Inside a telescoping mast, a lead screw turns at 400 rpm right beside the cable that feeds the cameras. Keep the two apart over the whole stroke.

Datum: top face of the carriage that carries the mast tube, on the screw's axis. The part travels with the carriage.

- Screw: 12 mm diameter. With the mast up, its end is 25 mm below the datum; with the mast down, it reaches 460 mm above.
- Carriage: a seat up to 20 mm deep can be bored in its top, to suit.
- Mast tube: 54 mm bore.
- Cable: 7 mm diameter, to be tied along the part.
- The cable's coupler and slack begin 510 mm above the datum.
- No load but the cable's weight. 100 a year.

A plain tube round the screw is enough, and it gives the cable something to be tied to.

It is 500 mm long. Of this, 20 mm is bonded into the carriage and 480 mm stands above, so the lowered mast still has 20 mm of guard beyond the screw's end. It stops 30 mm short of the coupler.

The size is 22 mm outside with a 2 mm wall. The 18 mm bore leaves 3 mm round the screw, so a slight lean or whip doesn't touch. The tube must be bonded in straight, though: in a seat bored 0.2 mm oversize it can lean 0.2 mm in 20 mm, which is 4.6 mm at the lowered screw's end, and it would rub. Hold its upper end within 1 mm of the screw's axis while the adhesive sets. Outside, (54 − 22) / 2 = 16 mm remain to the mast tube, room for the 7 mm cable and its ties.

Drawn 6063 tube is light, which matters in a moving mast, and only needs sawing to length and deburring, as the cable passes its upper rim. It has no holes or threads.

The part in CadQuery (millimetres):

```python
"""Screw guard. Z points up from its lower end, which lies 20 mm below the carriage's top face."""

import cadquery as cq

GUARD_D = 22
GUARD_WALL = 2
GUARD_L = 500

guard = (
    cq.Workplane("XY")
    .circle(GUARD_D / 2)
    .circle(GUARD_D / 2 - GUARD_WALL)
    .extrude(GUARD_L)
)

result = guard
```
